Front panel of a syringe pump's control box. Positions are from the centre of the circuit board, in mm, seen from inside.

- The board is 15 mm behind the panel on standoffs; M3 screws at (±48.5, ±29.5).
- Eight key caps, 6.4 mm across, in a row at 11.5 pitch, 26 above centre. They end 19 mm from the board. A collar of 8.2 mm on each must stay behind the panel.
- A display with a 64.5 x 14.5 mm face, centred on (-2, -2.5), must be readable; it stops 3.9 mm short of the panel.
- Four walls, 2 mm thick, enclose 105 x 67 mm. Each ends 0.2 mm short of the panel and has two tabs 2 mm high that the panel locates: 15 mm wide at ±26 on the long walls, 13 mm wide at ±19 on the short ones.
- Finger pressure only; indoors.
- 300 a year, on a laser that cuts plastics.

The panel has to locate four walls, let eight keys through and show a display. Clear acrylic does the last without a window, so the sheet stays whole over the display. It is laser-cut, 2 mm thick, which takes the 2 mm tabs without their standing proud: they end 0.2 mm below the surface, or flush with it where a wall rests on the panel.

The key holes are 7.4 mm: 0.5 mm clear round each cap, yet smaller than the 8.2 mm collars, so the caps can't fall out. The caps stand 2 mm above the surface, enough to press. Between holes 4.1 mm of sheet remains.

The tab slots are 0.4 mm larger than the tabs each way. Their inner edges line up with the walls' inner faces, so all the play lies outside and the walls can't crowd the board. The panel measures 114 x 76 mm, which leaves about 2 mm of rim beyond the slots. Four 3.4 mm holes take the M3 screws.

The part in FreeCAD (millimetres):

```python
"""Case lid."""

import FreeCAD as App
import Part
from FreeCAD import Vector

CASE = 2
M3_CLEAR = 3.4
TAB_PLAY = 0.4
BOARD_L = 104
BOARD_W = 66
POST_X = 48.5
POST_Y = 29.5
INNER_L, INNER_W, LID_RIM = BOARD_L + 1, BOARD_W + 1, 2.5
LONG_TAB, LONG_TAB_PITCH, END_TAB, END_TAB_PITCH = 15, 52, 13, 38
KEYS = 8
KEY_PITCH = 11.5
KEY_Y = 26
KEY_HOLE = 7.4
SIDES = (1, -1)


def row_of(count, pitch, y=0):
    return [((k - (count - 1) / 2) * pitch, y) for k in range(count)]


POST_SPOTS = [(s * POST_X, t * POST_Y) for s in SIDES for t in SIDES]
KEY_SPOTS = row_of(KEYS, KEY_PITCH, KEY_Y)


def plate(length, width, x=0, y=0):
    """A block as thick as the lid, centred on x, y."""
    return Part.makeBox(length, width, CASE, Vector(x - length / 2, y - width / 2, 0))


def holes(piece, d, spots):
    """Plain through holes in the piece."""
    return piece.cut([Part.makeCylinder(d / 2, CASE + 2, Vector(x, y, -1)) for x, y in spots])


def case_cover():
    """The walls lie against the inner sides of the slots; the play is outside them."""
    cover = plate(INNER_L + 2 * (CASE + LID_RIM), INNER_W + 2 * (CASE + LID_RIM))
    corners = [e for e in cover.Edges if e.BoundBox.ZLength > CASE / 2]
    cover = cover.makeFillet(2, corners)
    slots = []
    for s in SIDES:
        for t in SIDES:
            slots.append(plate(LONG_TAB + TAB_PLAY, CASE + TAB_PLAY,
                               s * LONG_TAB_PITCH / 2, t * (INNER_W + CASE + TAB_PLAY) / 2))
            slots.append(plate(CASE + TAB_PLAY, END_TAB + TAB_PLAY,
                               s * (INNER_L + CASE + TAB_PLAY) / 2, t * END_TAB_PITCH / 2))
    return holes(cover.cut(slots), M3_CLEAR, POST_SPOTS)


cover = case_cover()
lid = holes(cover, KEY_HOLE, KEY_SPOTS)

result = lid
Part.show(result)
```
